- Joins a small gear motor's output shaft to a robot wheel that stands clear of the body. 12,000 a year.
- Datum: the gearbox's outer face, measured outward along the shaft.
- Shaft: acetal, 5.4 mm across with two flats 3.7 mm apart, ending at 9 mm. It has a pilot hole in its end.
- Body wall: from 0 to 1.5 mm, with a 9.5 mm opening round the shaft.
- Wheel socket: a hexagon from 18 to 29.3 mm, 6.85 mm across flats at its mouth and 6.6 mm at its floor, with small ribs made to bite on a hexagon that starts at 6.7 mm and tapers alike, 0.6° a side.
- A 2.5 mm screw runs along the axis from the wheel into the shaft and pulls the wheel home.
- Torque 78 N mm at stall, both ways, without lash and without loading the screw. The wheel carries up to 7.2 N, at a point that wanders between 18 and 33 mm.
- Fitted by hand; the mould has no slides.

Lash is the main risk, since a sliding fit on short flats would rattle at every reversal. The shaft's socket is therefore moulded 0.15 mm large and given six crush ribs that stand 0.05 mm into the shaft, four on its flats and two on its round sides. At stall the ribs on the flats take 78 / (2 x 1.2) = 33 N on each of two, and the screw carries no torque.

Acetal is tough enough for this and is injection moulded. The mould parts at the shoulder between collar and hexagon, and the outside tapers 0.6° away from there. The screw's bore widens both ways from a 2.8 mm waist, where two core pins meet.

The part is 27.3 mm long: it starts 2 mm from the gearbox, clear of the wall, and holds 7 mm of shaft. Its 8.6 mm collar leaves about 1.4 mm of wall round the socket. The hexagon is 11.8 mm long, 0.5 mm more than the wheel's socket, so the wheel seats on the hexagon's end and not on the shoulder.

The model, in build123d:

```python
"""Coupling. z = 0 is the end that takes the shaft, 2 mm out from the gearbox's outer face; z runs outward to the wheel."""

from math import radians, tan
from build123d import *

SLIP_PLAY = 0.15                            # least play across a moulded seat that a piece is pushed into
DRAFT = 1
SLIM_DRAFT = 0.6
LEAD_IN = 0.4
COUPLING_L, COLLAR_D = 27.3, 8.6
HEX_AF, HEX_L, COUPLING_BORE = 6.7, 11.8, 2.8
SHAFT_SEAT = 7                                                      # the socket for a TT motor's shaft
RIB_R, RIB_CRUSH, RIB_AT, RIB_RAMP = 0.4, 0.05, 1.2, 0.8            # crush ribs in the shaft's socket: a pair on a flat, each so far off its middle
SHAFT_D = 5.4
SHAFT_FLATS = 3.7
UP = (Align.CENTER, Align.CENTER, Align.MIN)


def slope(height, angle=DRAFT):
    return height * tan(radians(angle))


def two_flats(d, flats):
    with BuildSketch() as section:
        Circle(d / 2)
        Rectangle(d + 1, flats, mode=Mode.INTERSECT)
    return section.sketch


def crush_rib(length, lean):
    """A round rib along z for a socket's wall on the +x side, with its crest RIB_CRUSH into what goes in at x = 0, and a ramp at its start"""
    with BuildPart() as rib:
        with Locations(Pos(RIB_R - RIB_CRUSH, 0) * Rot(Y=-lean)):
            Cone(RIB_R / 2, RIB_R, RIB_RAMP, align=UP)
            with Locations((0, 0, RIB_RAMP)):
                Cylinder(RIB_R, length - RIB_RAMP, align=UP)
    return rib.part


collar_l = COUPLING_L - HEX_L
socket, rib = two_flats(SHAFT_D + SLIP_PLAY, SHAFT_FLATS + SLIP_PLAY), crush_rib(SHAFT_SEAT, 0)
with BuildPart() as coupling:
    with BuildSketch(Plane.XY.offset(collar_l)):
        Circle(COLLAR_D / 2)
    extrude(amount=-collar_l, taper=SLIM_DRAFT)
    with BuildSketch(Plane.XY.offset(collar_l)):
        RegularPolygon(HEX_AF / 2, 6, major_radius=False)
    extrude(amount=HEX_L, taper=SLIM_DRAFT)
    chamfer(coupling.edges().group_by(Axis.Z)[-1], LEAD_IN)
    extrude(socket, SHAFT_SEAT, mode=Mode.SUBTRACT)
    chamfer(coupling.faces().sort_by(Axis.Z)[0].inner_wires().edges(), LEAD_IN)
    with Locations((0, 0, LEAD_IN)):        # four ribs grip the shaft's flats and two its round sides
        with PolarLocations(SHAFT_FLATS / 2, 2, 90), GridLocations(0, 2 * RIB_AT, 1, 2):
            add(rib)
        with PolarLocations(SHAFT_D / 2, 2):
            add(rib)
    with BuildSketch(Plane.XZ):             # the wheel screw's way
        waist = COUPLING_BORE / 2
        Polygon((0, 0), (waist + slope(collar_l, SLIM_DRAFT), 0), (waist, collar_l), (waist + slope(HEX_L, SLIM_DRAFT), COUPLING_L), (0, COUPLING_L), align=None)
    revolve(axis=Axis.Z, mode=Mode.SUBTRACT)

result = coupling.part
```
